We need the contact ring on which oily steel sheet comes to rest inside a vacuum cup.

It is fused to the flat underside of a 60 Shore A polyurethane core, 13 mm outside with a 6.8 mm central hole. With that underside as datum, the unloaded contact plane lies 1.4 mm below. The hole must stay clear, for air and for a 5 mm hexagon key.

Vacuum presses the sheet on with up to 35 N at -90 kPa. Even then, air from all round the ring must still find its way to the hole. The ring should bed on the sheet without scratching it, and help to keep it from sliding. Expect drawing oil and 10 to 50 °C. Quantity: 20,000 a year.

Bedding on oily steel without scratching it asks for a softer compound than the core's. I use polyurethane rubber of 30 Shore A, pressed and cured onto the core, so the joint needs no glue. The mould parts where the two meet.

The ring repeats the core's 13 mm outside and 6.8 mm hole, and is 1.4 mm thick. Six radial grooves, 1.2 mm wide and 0.6 mm deep, run from the rim to the hole. Together they pass air through 4.3 mm², and 0.8 mm of rubber remains above them. Both edges at the contact plane are rounded to 0.5 mm.

Between grooves and rounded edges, about 50 mm² of flat face is left. At 35 N that is 0.7 MPa, which will squash so soft a rubber noticeably. How much of the grooves stays open at -90 kPa, and how well the face grips through oil, must be tested.

CAD program (CadQuery, mm):

```python
"""Support face, drawn in its place in the cup, with z upwards.

The core's underside, the brief's datum, is at z = 6.4, and the contact plane at z = 5.
"""

import cadquery as cq

STROKE = 5  # height of the contact plane above z = 0
KEY_MOUTH = 6.8  # lets a 5 mm hexagon key through
SUPPORT_D, SUPPORT_EDGE_R = 13, 0.5  # the core's outside, and the rounding at the contact plane
SUPPORT_BORE = KEY_MOUTH  # the same as the core's hole
FACE_T = 1.4
FACE_GROOVES, FACE_GROOVE_W, FACE_GROOVE_DEPTH = 6, 1.2, 0.6  # pass the air when the sheet lies on the face

face = (
    cq.Workplane("XY", origin=(0, 0, STROKE))
    .circle(SUPPORT_D / 2)
    .circle(SUPPORT_BORE / 2)
    .extrude(FACE_T)
    .faces("<Z")
    .edges()
    .fillet(SUPPORT_EDGE_R)
)

grooves = (
    cq.Workplane("XY", origin=(0, 0, STROKE))
    .polarArray((SUPPORT_D + SUPPORT_BORE) / 4, 0, 360, FACE_GROOVES)
    .rect(SUPPORT_D - SUPPORT_BORE, FACE_GROOVE_W)
    .extrude(FACE_GROOVE_DEPTH)
)

result = face.cut(grooves)
```
